- The threaded outlet at the bottom of a spraying drone's 10 L tank.
- Datum: underside of the tank's sump, flat to at least 20 mm radius around a 20 mm hole; the wall is 2.2 mm thick, HDPE.
- From below, a hose elbow screws in: M14 × 1.5, thread 9 mm long. Its O-ring collar is 23 mm across and needs a flat face.
- A strainer 11.6 mm across stands on the elbow and passes up into the tank.
- The joint to the tank is permanent and must not leak.
- Loads: 10 kg of liquid above, pull and shake of a 10 mm hose, spanner torque on the elbow.
- Pesticides inside, 0 to 40 °C.
- 300 a year; the elbow may be changed in service.

A 2.2 mm wall is too thin for a thread, so the outlet needs its own boss. HDPE is the choice because it can be welded to the tank; adhesives hold poorly on it. At 300 a year it is turned from bar.

A 19.8 mm spigot, 4 mm long, centres it in the hole, with a chamfer to start it. At 20 mm it would have no play in the 20 mm hole, and would bind or scrape there while it is spun; 19.8 mm gives 0.1 mm all round. Below that is a flange 26 mm across and 6 mm thick. Being round, it can be spin-welded: the flange's top gives a ring 3 mm wide against the sump, and its underside is the flat face for the elbow's 23 mm collar.

The M14 × 1.5 thread runs through the whole 10 mm, so the elbow's 9 mm thread goes fully home, with 2.9 mm of wall around it in the 19.8 mm spigot. The strainer passes through the same bore.

The spigot stands 1.8 mm above the sump's floor, which traps a few millilitres.

The part in build123d (millimetres):

```python
"""Outlet bush. Spin-welded into the sump."""

from build123d import *

LEAD_IN = 0.5
SPIGOT_PLAY = 0.2  # on the diameter, so that the spigot turns freely in the hole while it is welded
OUTLET_HOLE, OUTLET_FLANGE, OUTLET_SPIGOT, OUTLET_THREAD = 20, (26, 6), 4, (14, 1.5)
STANDING = (Align.CENTER, Align.CENTER, Align.MIN)
HANGING = (Align.CENTER, Align.CENTER, Align.MAX)

with BuildPart() as outlet:
    Cylinder(OUTLET_FLANGE[0] / 2, OUTLET_FLANGE[1], align=HANGING)
    Cylinder((OUTLET_HOLE - SPIGOT_PLAY) / 2, OUTLET_SPIGOT, align=STANDING)
    chamfer(outlet.edges().sort_by(Axis.Z)[-1], LEAD_IN)
    Hole(OUTLET_THREAD[0] / 2)

result = outlet.part
```
